Background: a robot shows its state by a row of lit slots round the front of its shoulders. A lens behind the slots has to hide the lamps and spread their light.

- The slots pass through a 3 mm painted cover whose front chamfer falls at about 44°. In the middle, its outer face runs from 86 ahead of the robot's centre at height 1,048 to 129 ahead at height 1,007. It curves round to both sides.
- There are 23 slots, each 3 wide, fanned over 84° with about 4 mm between neighbours. The middle slot covers about 27 to 83 % of the chamfer's width; the outer ones are shorter.
- Six coloured lamps shine up from about 25 mm below.
- The cover's side seams lie at least 86 from the middle plane.
- No screw or clip may show outside.
- Indoor use, no load; 1,500 a year.

Six lamps must look like one band of light behind 23 slots, so the lens has to scatter. Opal polycarbonate does that at about 2 mm thick and survives a poke through a slot.

One piece behind all the slots is simpler than 23 inserts, and it hides the lamps from every angle. Its outer face follows the underside of the chamfer with 0.1 mm left for the bond. A flat strip would touch a curved cover only in places, so the lens is moulded to the curve.

The bond holds on the webs between the slots, on a land of about 6 mm above them and at both ends. Below the middle slots the lens ends close to their tips, so no strength is counted on there. Its lower edge lies at 0.88 of the chamfer's width, about 1.8 mm past these tips. At 0.84 it would reach only about 0.1 mm past them, and a lens bonded half a millimetre too high would leave a bare gap there that shows the lamps. At 0.88 it still clears the inside of the cover's front edge, by over 2 mm in the middle and about 1 mm at the lens's two ends. The sides stop at 79 mm from the middle plane, at least 7 mm short of the cover's seams.

The model, in build123d:

```python
"""Collar lens."""

import math
from functools import cache
from build123d import *

FAR = 1500
SIDE = Plane.XZ
TOP = Plane.XY
WALL = 3
TAPE = 0.1  # bond line
LEAN = math.tan(math.radians(1.8))  # draft of the skins at their parting
FACETS = (0, 0.008, -0.02, 0, 0.03, 0.005, 0)  # from the nose to the side, every 15 degrees
BODY_SEAM_X = 2
SKIRT_TOP = 706
DECK_Z, DECK_SLOPE, DECK_TOP = 1076, 0.33, 1094  # the deck at x = 0, and its flat at the neck
DECK_RIM = (86, 110, 88, 0.12)  # front, back, half width, fullness
CREASE_Z, CREASE_SLOPE = 1044, 0.29
CREASE_RIM = (129, 127, 123, 0.095)
DECK_HALF = 87
COLLAR_SPAN = 84


def rect(u0, u1, v0, v1, radius=0):
    return [(u0, v0, radius), (u1, v0, radius), (u1, v1, radius), (u0, v1, radius)]


def corners(points):
    """Each corner of an outline, the ways to its two neighbours, and its radius."""
    spots = [Vector(*p[:2]) for p in points]
    for k, (here, p) in enumerate(zip(spots, points)):
        yield here, (spots[k - 1] - here).normalized(), (spots[(k + 1) % len(spots)] - here).normalized(), p[2] if len(p) > 2 else 0


def grown(points, by):
    """The outline moved outward."""
    hand = math.copysign(1, sum(a[0] * b[1] - a[1] * b[0] for a, b in zip(points, [*points[1:], points[0]])))
    moved = []
    for here, back, on, radius in corners(points):
        first, second = Vector(-back.Y, back.X) * hand, Vector(on.Y, -on.X) * hand
        spot = here + (first + second) * by / (1 + first.dot(second))
        moved.append((spot.X, spot.Y, radius and max(radius + by * math.copysign(1, on.cross(back).Z * hand), 0.8)))
    return moved


def outline(plane, points):
    """The face inside an outline with rounded corners."""
    runs = []
    for here, back, on, radius in corners(points):
        half = math.radians(back.get_angle(on)) / 2
        if radius:
            leg, crest = radius / math.tan(half), radius / math.sin(half) - radius
            runs.append((here + back * leg, here + (back + on).normalized() * crest, here + on * leg))
        else:
            runs.append((here,))
    edges = []
    for run, following in zip(runs, [*runs[1:], runs[0]]):
        edges += [Edge.make_three_point_arc(*run)] if len(run) == 3 else []
        edges.append(Edge.make_line(run[-1], following[0]))
    face = Face(Wire(edges))
    return plane * (face if face.normal_at().Z > 0 else -face)


def prism(plane, points, start=-FAR, end=FAR):
    return Solid.extrude(outline(plane.offset(start), points), plane.z_dir * (end - start))


def arc_of(half, lean, steps, rise=0.0):
    """A spline from one side round an end to the other. half runs from the end to the side, where it leans in by the draft."""
    points = [*[Vector(p.X, -p.Y, p.Z) for p in half[:0:-1]], *half]
    run = [sum(steps[:k]) for k in range(len(half))]
    way = math.copysign(1, half[0].X - half[-1].X)
    pace = (half[-1] - half[-2]).length / steps[-1]
    ends = [Vector(s * way, lean, s * way * rise).normalized() * pace for s in (1, -1)]
    return Edge.make_spline(points, ends, parameters=[*[-t for t in run[:0:-1]], *run], scale=False)


def rim_point(turn, reach, half, full, facet=0.0):
    """x and y of a body section, turn degrees from the end that lies at x = reach."""
    t = math.radians(turn)
    swell = 1 + full * math.sin(2 * t) ** 2 + facet
    return BODY_SEAM_X + (reach - BODY_SEAM_X) * math.cos(t) * swell, half * math.sin(t) * swell


def body_hoop(z, front, back, half, full, facets=0.0, slope=0.0):
    edges = []
    for reach in (-front, back):
        spots = [rim_point(15 * k, reach, half, full, facets * facet) for k, facet in enumerate(FACETS)]
        edges.append(arc_of([Vector(x, y, z + slope * x) for x, y in spots], LEAN * min(max((SKIRT_TOP + 150 - z) / 150, 0), 1), [1] * 6, slope))
    return Wire(edges)


@cache
def crown(depth=0.0):
    """The shoulders' chamfer and the deck, so far under their surface."""
    top, crease = (DECK_Z, *DECK_RIM, 0, DECK_SLOPE), (CREASE_Z, *CREASE_RIM, 0, CREASE_SLOPE)
    low, high = ([a + (b - a) * share for a, b in zip(top, crease)] for share in (1.6, -0.3))
    drop = depth * 1.45
    cone = Solid.make_loft([body_hoop(low[0], *low[1:]).moved(Pos(Z=-450)), body_hoop(low[0] - drop, *low[1:]), body_hoop(high[0] - drop, *high[1:])], ruled=True)
    knee = (DECK_TOP - DECK_Z) / DECK_SLOPE
    return cone & prism(SIDE, grown([(-250, 400), (250, 400), (250, DECK_TOP), (knee, DECK_TOP), (-250, DECK_Z - 250 * DECK_SLOPE)], -depth))


def collar_point(turn, share):
    """A point of the front chamfer in plan: share is 0 at the deck and 1 at the crease."""
    top, low = (Vector(*rim_point(turn, -front, half, full)) for front, _, half, full in (DECK_RIM, CREASE_RIM))
    return top + (low - top) * share


turns = [(k / 6 - 0.5) * (COLLAR_SPAN + 12) for k in range(7)]
rim = [*[collar_point(turn * 0.85, 0.88) for turn in turns], *[collar_point(turn, 0.16) for turn in reversed(turns)]]  # the lower edge lies 1.8 past the middle slots' tips
with BuildPart() as lens:
    add(crown(WALL + TAPE))
    extrude(outline(TOP, [(p.X, p.Y) for p in rim]), FAR, mode=Mode.INTERSECT)
    extrude(outline(TOP, rect(-200, 0, 8 - DECK_HALF, DECK_HALF - 8)), FAR, mode=Mode.INTERSECT)
    add(crown(WALL + 2), mode=Mode.SUBTRACT)

result = lens.part
```
